Two of these carry the folding handle of a power module, one on each side, so we need 100,000 a year.

Working outward from the handle's inner face, each one passes through the handle's eye (1.2 thick, hole 2.6), a 0.7 gap that holds a wave washer, and a sheet steel lug (0.8 thick, hole 2.1). The handle must keep turning freely after assembly, and the gap must stay 0.7, because the washer's friction holds the handle where it is left.

The worst pull is 50 N per side, at right angles to the pivot, at the middle of the eye. Outside the lug, keep within 0.8 mm, the line of the mains inlet's edge. Inside the handle there is room for a low head that won't scratch fingers. It is used indoors and must not rust.

A plain rivet would clamp the handle when it is set. A shoulder prevents that: it is 2.5 in diameter and 1.9 long, exactly the eye plus the washer's gap, and it seats against the lug. The handle turns on it as long as setting doesn't crush the shoulder. Pressing the end flat in one stroke would: the end finishes with 8.0 mm² under the punch, and the shoulder behind it has only 4.9 mm² of the same steel, so it would shorten and swell in the eye. The end is therefore formed by orbital riveting, which takes a fraction of that force. On the inlet's side the latch would cross the punch's line 31 mm from the lug, too near for the riveting head, so the handle must be riveted on before the latch is fitted, with a long, slim punch that clears the front panel.

A 2 mm end goes through the lug and is riveted over to 3.2 across and 0.4 high, inside the 0.8 allowed. The head is 4 across, so it covers the 2.6 eye, and 0.9 high with a rounded edge.

The weakest section is the 2 mm end at the lug's face. There 50 N acts 1.3 away: 65 Nmm over 0.785 mm³ is 83 MPa, which soft steel bears easily.

Soft steel is also what riveting needs, so it is C10C, cold headed in two blows and nickel plated. At 100,000 a year, heading wastes far less metal and time than turning.

The part in OpenSCAD (millimetres):

```openscad
// Pivot rivet. Shoulder rivet as set, or with a straight tail of that length; z = 0 under its head.

$fn = 96;

T = 0.8;
STRIP_T = 1.2;
WASHER_GAP = 0.7;
RIVET_HEAD = [4, 0.9];     // across, high
RIVET_UPSET = [3.2, 0.4];  // across, high
HEAD_FILLET = 0.5;
SHOULDER_R = 1.25;
SHANK_R = 1;
tail = 0;  // 0 = as set

shoulder = STRIP_T + WASHER_GAP;

// Half section of the head, its outer edge rounded
module head_profile(r, h, fillet) {
    polygon(concat(
        [[0, 0], [0, -h]],
        [for (a = [-90 : 360 / $fn : 0])
            [r - fillet + fillet * cos(a), -h + fillet + fillet * sin(a)]],
        [[r, 0]]
    ));
}

module rivet() {
    rotate_extrude() {
        head_profile(RIVET_HEAD[0] / 2, RIVET_HEAD[1], HEAD_FILLET);
        square([SHOULDER_R, shoulder]);
        square([SHANK_R, shoulder + (tail > 0 ? tail : T)]);
        if (tail == 0)
            translate([0, shoulder + T])
                square([RIVET_UPSET[0] / 2, RIVET_UPSET[1]]);
    }
}

rivet();
```
